- Main case of a foot-mounted gearbox: carries two shafts, holds the oil, bolts to a flat frame with four M16 bolts. 1,500 a year.
- Datum: main axis, 175 above the frame; z from the joint face toward the output.
- Cover, z 0: outline R131 about the axis and R92.5 about (±42.3, −79.5), with tangents. M6 threads at (±59.3, 102.6), (±116.7, 20.6), (±121.9, −72), (±103.5, −130.9), (±36, −159.5); 8 mm pins at (47.1, 109.6), (−22, −159.5).
- Bearing bridge, z 72: M8 at (±87, ±14), pins at (±87, 0). A 142 mm wheel goes in behind it.
- Output bearing 100 x 25 from z 155, then a 65 x 10 seal.
- Countershaft (42.3, −79.5): bearing 62 x 17 from z 155, shim, circlip, 62 x 7 cap.
- Load: 480 Nm; 5 kN at z 247.
- Oil 37 below the axis; G1/4 breather and level plug; M8 eye bolt.
- Width limit 330.

The case needs stiff bearing seats in a closed, oil-tight shape, so it is a sand-cast iron tub, open at the joint, with side walls of about 8.4 mm.

- **Bridge lugs** run back to the end wall, so they draw from the core box. They start 77 mm from the axis and clear the 142 mm wheel by 5.9 mm at the mouth.
- **Bearing seats** are bored from the open side, as are the pin holes, so they can be cut in one set-up with the joint face. The countershaft's bore runs right through, which lets its end play be measured before the cap goes in.
- **Oil:** a way 8 mm wide under the output bearing joins the seal's chamber to the sump. The shoulder behind the seal stands 7.5 mm above the oil.
- **Feet:** holes outside the 269.5 mm rim would break the width limit, so they sit at 250 x 145. The front pair lies under the overhanging case, and the screw pads there are cut back for a nut and a 30 mm washer.

CAD program (CadQuery, mm):

```python
"""Housing."""

from math import acos, cos, degrees, radians, sin, sqrt, tan
import cadquery as cq

AXIS_HEIGHT = 175
CENTRES, COUNTER_ANGLE = 90, -62  # the countershaft lies in one of the two lower corners
COUNTER = (CENTRES * cos(radians(COUNTER_ANGLE)), CENTRES * sin(radians(COUNTER_ANGLE)))
TOP_R, CORNER_R = 131, 92.5  # outline of the joint
BOTTOM = COUNTER[1] - CORNER_R
EDGE_BREAK = 0.5  # on the cut edges of the case that a hand meets
LAND = 16
BEARINGS = {6011: (55, 90, 18), 6308: (40, 90, 23), 6305: (25, 62, 17), "NJ305": (25, 62, 17), 6209: (45, 85, 19), 6309: (45, 100, 25)}
SHIM_T = 1
OUT_SEAL = (44, 65, 10)
CAP = (62, 7)
SEAL_STOP = 3
OIL_LEVEL = -37
OIL_WAY_W, OIL_WAY_DEPTH, BEARING_SHOULDER = 8, 4, 6
LUG_TAP = (8, 16, 6.8, 20)
DOWEL_TIGHT = (8, 12, 7.8, 13)
RIM_T, DEPTH, BACK_R = 7, 191, 10
TUB_INSET, TUB_TAPER, RIB_TAPER = 7.5, 8.8, 11.6
PAD_END, PAD_W, WIDE_PAD_W, RIB_W = 37, 19, 40, 6
FOOT_FRONT, FOOT_CORNER_R, EDGE_R = 3.5, 10, 3
FOOT_NEAR, FOOT_FAR = (68, 148.5, 26), (73, 145, 22.5)  # leg inside, toe, thickness
FOOT_LEGS = [(FOOT_FRONT, 111, 10), (15, 104, 6), (DEPTH, 86, 12)]  # place, leg outside, fillet: flat under a washer of 30
LEG_BLEND = (14, 5)  # width and radius of the fillet between a leg's inside and the tub
FOOT_HOLE, FOOT_ACROSS, FOOT_ALONG, FOOT_FIRST = 18, 250, 145, 30
NUT_ROOM = 16  # from the axis of a front foot hole to the screw pad beside it, for an M16 nut on its washer
FLOOR, BOSS_TOP, BOSS_WALL, DRAFT = 183, 153, 10, 2
BEARING_Z, OUT_CHAMBER_Z, NOSE_W, NOSE_END = 155, 185, 84, 200
COUNTER_GROOVE = (65, 2.15, 2)  # DIN 472: groove, its width, clip
COUNTER_CLIP_Z = BEARING_Z + BEARINGS["NJ305"][2] + SHIM_T
OUT_SEAL_Z = NOSE_END - 1 - OUT_SEAL[2]
LUG_Z, LUG_X, LUG_W, LUG_STEP, LUG_SEAT_D = 72, 77, 48, 3, 204
SCREW_INSET, SCREW_SEAT, SCREW_BOSS_R, SCREW_HOLE, SPOT_D = 12.5, 35.5, 13, 6.6, 11.5
DOWEL_OFFSET = 14
PORT_D = 13.16
EYE_AT = (0, 121, 36)  # M8 for an eye bolt DIN 580, 140 kg, near the centre of mass
BREATHER_AT = (-25, 115, 56)  # also the filler; over the bridge, out of both wheels' fling
LEVEL_AT = (-122, OIL_LEVEL + 6, 55)
PORT_PAD_W, PORT_PAD_FLARE, PORT_SPOT, PORT_DEPTH, ROOF_BOSS_Y = 24, 30, (30, 2), 20, 95
SIDE_RIB_Y = -4
BRIDGE_X = 87
BRIDGE_PITCH = 28
BRIDGE_SCREWS = [(x, y) for x in (BRIDGE_X, -BRIDGE_X) for y in (BRIDGE_PITCH / 2, -BRIDGE_PITCH / 2)]
BRIDGE_DOWELS = [(BRIDGE_X, 0), (-BRIDGE_X, 0)]
CHAMFER = 1
HOUSING_SEATS = [(BEARINGS[6309][1], BEARING_Z + BEARINGS[6309][2], (0, 0)), (BEARINGS["NJ305"][1], NOSE_END, COUNTER)]
SIDE_ANGLE = COUNTER_ANGLE + degrees(acos((TOP_R - CORNER_R) / CENTRES))  # where the straight side leaves both arcs


def polar(r, angle, about=(0, 0)):
    return about[0] + r * cos(radians(angle)), about[1] + r * sin(radians(angle))


HALF_PADS = [(polar(TOP_R, 60), 60, WIDE_PAD_W), (polar(TOP_R, 10), 10, PAD_W), (polar(CORNER_R, 5, COUNTER), SIDE_ANGLE, PAD_W),
             (polar(CORNER_R, -40, COUNTER), -40, PAD_W), ((36, BOTTOM), -90, WIDE_PAD_W)]
PADS = HALF_PADS + [((-x, y), 180 - angle, w) for (x, y), angle, w in HALF_PADS]
SCREWS = [polar(-SCREW_INSET, angle, at) for at, angle, _ in PADS]
DOWELS = [polar(DOWEL_OFFSET, PADS[i][1] + 90, SCREWS[i]) for i in (0, -1)]
FOOT_HOLES = [(x, z) for x in (FOOT_ACROSS / 2, -FOOT_ACROSS / 2) for z in (FOOT_FIRST, FOOT_FIRST + FOOT_ALONG)]
EYE, BREATHER, LEVEL = (cq.Plane(at, (0, 0, 1), way) for at, way in ((EYE_AT, (0, 1, 0)), (BREATHER_AT, (0, 1, 0)), (LEVEL_AT, (-1, 0, 0))))


def outline(inset=0, z=0):
    """The egg shape of the case: an arc round the main axis and one round each lower corner."""
    top, corner = TOP_R - inset, CORNER_R - inset
    left = (-COUNTER[0], COUNTER[1])
    return (
        cq.Workplane("XY", origin=(0, 0, z))
        .moveTo(*polar(top, SIDE_ANGLE))
        .threePointArc((0, top), polar(top, 180 - SIDE_ANGLE))
        .lineTo(*polar(corner, 180 - SIDE_ANGLE, left))
        .threePointArc(polar(corner, 225 - SIDE_ANGLE / 2, left), polar(corner, 270, left))
        .lineTo(*polar(corner, -90, COUNTER))
        .threePointArc(polar(corner, SIDE_ANGLE / 2 - 45, COUNTER), polar(corner, SIDE_ANGLE, COUNTER))
        .close()
    )


def bore(d, z0, z1, places=((0, 0),)):
    return cq.Workplane("XY", origin=(0, 0, z0)).pushPoints(places).circle(d / 2).extrude(z1 - z0)


def blind_hole(sizes, z, places):
    d, depth, drill, drill_depth = sizes
    return bore(d, z, z + depth, places).union(bore(drill, z, z + drill_depth, places))


def cone(r0, r1, height, at, way=(0, 0, 1)):
    return cq.Workplane(obj=cq.Solid.makeCone(r0, r1, height, cq.Vector(at), cq.Vector(way)))


def lead_in(d, z, way, at=(0, 0)):
    """Chamfer on the mouth of a bore that goes in from z along way."""
    return cone(d / 2 + CHAMFER, d / 2, CHAMFER, (*at, z), (0, 0, way))


def clip_groove(sizes, z, at=(0, 0)):
    """For a circlip that starts at z and bears on the groove's far side."""
    d, width, clip = sizes
    return bore(d, z + clip - width, z + clip, [at])


def flared_slot(start, length, width, depth, flare):
    """A slot on the workplane start that widens on its way to depth."""
    more = 2 * abs(depth) * tan(radians(flare))
    return start.slot2D(length, width).workplane(offset=depth).slot2D(length + more, width + more).loft(ruled=True)


def boss(r, foot, top, at=(0, 0)):
    """A round cast boss with draft, blended into the wall at foot."""
    root = r + (foot - top) * tan(radians(DRAFT))
    blend = EDGE_R / tan(radians(45 + DRAFT / 2))
    return (
        cq.Workplane("XZ", origin=(*at, 0))
        .moveTo(0, top)
        .lineTo(r, top)
        .lineTo(root - blend * sin(radians(DRAFT)), foot - blend * cos(radians(DRAFT)))
        .tangentArcPoint((root + blend, foot), relative=False)
        .lineTo(root + EDGE_R, foot)
        .lineTo(root + EDGE_R, foot + 1)
        .lineTo(0, foot + 1)
        .close()
        .revolve(360, (0, 0, 0), (0, 1, 0))
    )


def double_boss(screw, dowel):
    """The boss round a screw and the dowel beside it, with draft."""
    along = (dowel[0] - screw[0], dowel[1] - screw[1], 0)
    middle = DOWEL_OFFSET / 2
    sections = []
    for r, z in ((SCREW_BOSS_R, 0), (SCREW_BOSS_R + FLOOR * tan(radians(DRAFT / 2)), FLOOR)):
        waist = sqrt(r ** 2 - middle ** 2)
        section = (
            cq.Workplane(cq.Plane((*screw, z), along, (0, 0, 1)))
            .moveTo(middle, -waist)
            .threePointArc((DOWEL_OFFSET + r, 0), (middle, waist))
            .threePointArc((-r, 0), (middle, -waist))
            .close()
        )
        sections.append(section.val())
    return cq.Workplane(obj=cq.Solid.makeLoft(sections, True))


def oil_way(d, floor, shoulder, mouth):
    """The chamber between a seal and the bearing seat of diameter d, and the way under that seat, which falls toward the sump."""
    start = cq.Workplane(cq.Plane((0, OIL_WAY_W / 2 - d / 2, floor), (0, 1, 0), (0, 0, 1)))
    way = flared_slot(start, OIL_WAY_W + 2 * OIL_WAY_DEPTH, OIL_WAY_W, mouth - floor, DRAFT / 2)
    r = d / 2 - BEARING_SHOULDER
    chamber = (
        cq.Workplane("XZ")
        .polyline([(0, floor), (r - 1, floor), (r, shoulder), (r, 2 * shoulder - floor), (0, 2 * shoulder - floor)])
        .close()
        .revolve(360, (0, 0, 0), (0, 1, 0))
    )
    return way.union(chamber)


def foot_sizes(z):
    """Leg inside, toe and thickness of the tapered foot at z."""
    return [near + (far - near) * (z - FOOT_FRONT) / (DEPTH - FOOT_FRONT) for near, far in zip(FOOT_NEAR, FOOT_FAR)]


def foot():
    sections = []
    for z, leg, r in FOOT_LEGS:
        inside, toe, t = foot_sizes(z)
        corner = CORNER_R - TUB_INSET - z * tan(radians(TUB_TAPER))
        x, y = inside - LEG_BLEND[0], COUNTER[1] - sqrt(corner ** 2 - (inside - COUNTER[0]) ** 2) - LEG_BLEND[1] / 2
        section = (
            cq.Workplane("XY", origin=(0, 0, z))
            .moveTo(inside, -AXIS_HEIGHT)
            .lineTo(toe, -AXIS_HEIGHT)
            .lineTo(toe, t - AXIS_HEIGHT)
            .lineTo(leg + r, t - AXIS_HEIGHT)
            .tangentArcPoint((leg, t - AXIS_HEIGHT + r), relative=False)
            .lineTo(leg, COUNTER[1])
            .lineTo(x, COUNTER[1])
            .lineTo(x, y)
            .lineTo(inside - LEG_BLEND[1], y)
            .tangentArcPoint((inside, y - LEG_BLEND[1]), relative=False)
            .close()
        )
        sections.append(section.val())
    body = cq.Workplane(obj=cq.Solid.makeLoft(sections, True)).clean()
    body = body.faces(">Z").edges(">X").fillet(FOOT_CORNER_R)
    return (
        body.edges()
        .filter(lambda e: e.Center().x > FOOT_ACROSS / 2 and e.Center().y > 1 - AXIS_HEIGHT
                and (e.Center().y > 20 - AXIS_HEIGHT or e.Center().z < FOOT_FIRST))
        .fillet(EDGE_R)
    )


def tub():
    """The tapered shell on its two feet, with the nose that takes the output seal and the cap."""
    body = outline(TUB_INSET).extrude(DEPTH, taper=TUB_TAPER).faces(">Z").edges().fillet(BACK_R)
    nose = (
        cq.Workplane("XY", origin=(COUNTER[0] / 2, COUNTER[1] / 2, DEPTH))
        .slot2D(CENTRES + NOSE_W, NOSE_W, COUNTER_ANGLE)
        .extrude(NOSE_END - DEPTH, taper=DRAFT)
    )
    body = body.union(nose)
    back = body.faces("|Z").faces(">Z[-2]").val()
    body = body.newObject(back.innerWires()[0].Edges()).fillet(EDGE_R)
    side = foot()
    return body.union(side).union(side.mirror("YZ"))


def housing_room():
    room = outline(LAND).extrude(FLOOR, taper=TUB_TAPER).faces(">Z").edges().fillet(2 * EDGE_R)
    grow = FLOOR * tan(radians(DRAFT))
    lug_face = cq.Sketch().rect(LUG_W, LUG_W).vertices().fillet(6)
    lug_root = cq.Sketch().rect(LUG_W + 2 * grow, LUG_W + 2 * grow).vertices().fillet(6 + grow)
    lug = (
        cq.Workplane("XY", origin=(LUG_X + LUG_W / 2, 0, LUG_Z - LUG_STEP))
        .placeSketch(lug_face, lug_root.moved(cq.Location((0, 0, FLOOR))))
        .loft(ruled=True)
    )
    room = room.cut(lug).cut(lug.mirror("YZ"))
    room = (
        room.edges()
        .filter(lambda e: abs(e.Center().x) > LUG_X + 10 and LUG_W / 2 < abs(e.Center().y) < 0.6 * LUG_W and e.Length() > LUG_W)
        .fillet(EDGE_R + 1)
    )
    for at in SCREWS[1:-1]:
        room = room.cut(cone(SCREW_BOSS_R, SCREW_BOSS_R + FLOOR * tan(radians(DRAFT / 2)), FLOOR, (*at, 0)))
    for screw, dowel in zip((SCREWS[0], SCREWS[-1]), DOWELS):
        room = room.cut(double_boss(screw, dowel))
    for d, _, at in HOUSING_SEATS:
        room = room.cut(boss(d / 2 + BOSS_WALL, FLOOR, BOSS_TOP, at))
    room = room.union(oil_way(BEARINGS[6309][1], OUT_CHAMBER_Z, HOUSING_SEATS[0][1], BOSS_TOP))
    for x, _, z in (EYE_AT, BREATHER_AT):
        room = room.cut(cone(PORT_PAD_W / 2 - 2, PORT_PAD_W / 2 + 2, TOP_R - ROOF_BOSS_Y, (x, ROOF_BOSS_Y, z), (0, 1, 0)))  # the breather's is a drip edge
    return room


def housing_outside():
    body = cq.Workplane("XY")
    ribs = [((TOP_R, SIDE_RIB_Y), 0, RIB_W), ((0, TOP_R), 90, RIB_W), ((-TOP_R, SIDE_RIB_Y), 180, RIB_W)]
    for pads, end in ((PADS, PAD_END), (ribs, DEPTH - 2 * BACK_R)):
        for at, angle, w in pads:
            plane = cq.Plane((*at, RIM_T), (*polar(1, angle), 0), (0, 0, 1))
            points = [(1, 0.7 - w / 2), (1, w / 2 - 0.7), (-14, w / 2 + 10), (-14, -w / 2 - 10)]
            section = cq.Face.makeFromWires(cq.Wire.makePolygon([plane.toWorldCoords(p) for p in points], close=True))
            height = end - RIM_T
            lean = cq.Vector(*polar(-height * tan(radians(RIB_TAPER)), angle), height)
            body = body.union(cq.Workplane(obj=cq.Solid.extrudeLinear(section, lean)))
    for port in (EYE, BREATHER, LEVEL):  # each pad runs forward to the parting
        start = cq.Workplane(port).transformed(rotate=(0, DRAFT, 0), offset=(0, 0, PORT_SPOT[1])).center(-port.origin.z / 2, 0)
        body = body.union(flared_slot(start, port.origin.z + PORT_PAD_W, PORT_PAD_W, -PORT_PAD_W / 2, PORT_PAD_FLARE))
    body = body.intersect(outline(z=RIM_T).extrude(DEPTH, taper=RIB_TAPER))
    less = 2 * (PAD_END - RIM_T) * tan(radians(DRAFT))
    for side in (1, -1):  # the pads over the feet stand back from the nuts
        nut_room = (
            cq.Workplane("XY", origin=(side * FOOT_ACROSS / 2, SCREWS[3][1], PAD_END))
            .rect(2 * NUT_ROOM, 3 * PAD_W)
            .workplane(offset=RIM_T - PAD_END)
            .rect(2 * NUT_ROOM - less, 3 * PAD_W - less)
            .loft(ruled=True)
        )
        body = body.cut(nut_room)
    body = body.union(tub()).union(outline().extrude(RIM_T))
    for at in SCREWS:
        body = body.cut(cone(SPOT_D / 2 + 0.5, SPOT_D / 2 + 2, 60, (*at, PAD_END)))  # room for the screw heads
    return body


part = housing_outside().cut(housing_room())
part = part.cut(bore(LUG_SEAT_D, LUG_Z - LUG_STEP, LUG_Z))
for d, floor, at in HOUSING_SEATS:
    part = part.cut(bore(d, BOSS_TOP, floor, [at])).cut(lead_in(d, BOSS_TOP, 1, at))
part = (
    part.cut(clip_groove(COUNTER_GROOVE, COUNTER_CLIP_Z, COUNTER))
    .cut(bore(OUT_SEAL[1] - 2 * SEAL_STOP, OUT_CHAMBER_Z, OUT_SEAL_Z))
    .cut(bore(OUT_SEAL[1], OUT_SEAL_Z, NOSE_END))
    .cut(lead_in(OUT_SEAL[1], NOSE_END, -1))
    .cut(lead_in(CAP[0], NOSE_END, -1, COUNTER))
    .cut(bore(SCREW_HOLE, 0, SCREW_SEAT, SCREWS))
    .cut(bore(SPOT_D, SCREW_SEAT, PAD_END + 1, SCREWS))
)
for z, places, sizes in ((0, DOWELS, DOWEL_TIGHT), (LUG_Z, BRIDGE_DOWELS, DOWEL_TIGHT), (LUG_Z, BRIDGE_SCREWS, LUG_TAP)):
    part = part.cut(blind_hole(sizes, z, places))
for port in (EYE, BREATHER):
    part = part.cut(cq.Workplane(port).circle(PORT_SPOT[0] / 2).extrude(PORT_DEPTH))
part = part.cut(cq.Workplane(LEVEL).rect(PORT_SPOT[0], PORT_SPOT[0]).extrude(PORT_DEPTH))
for port in (BREATHER, LEVEL):
    part = part.cut(cq.Workplane(port).circle(PORT_D / 2).extrude(-PORT_DEPTH - 1))
for d, depth in (LUG_TAP[:2], LUG_TAP[2:]):
    part = part.cut(cq.Workplane(EYE).circle(d / 2).extrude(-depth))
part = part.cut(
    cq.Workplane("XZ", origin=(0, -AXIS_HEIGHT, 0)).pushPoints(FOOT_HOLES).circle(FOOT_HOLE / 2).extrude(-FOOT_NEAR[2] - 2)
)
for x, z in FOOT_HOLES:
    mouth = (x, foot_sizes(z)[2] - EDGE_BREAK - AXIS_HEIGHT, z)
    part = part.cut(cone(FOOT_HOLE / 2, FOOT_HOLE / 2 + CHAMFER, CHAMFER, mouth, (0, 1, 0)))

soles = part.faces("<Y").edges().vals()
nose = part.faces(">Z").val().outerWire().Edges()
result = part.newObject(soles + nose).chamfer(EDGE_BREAK)
```
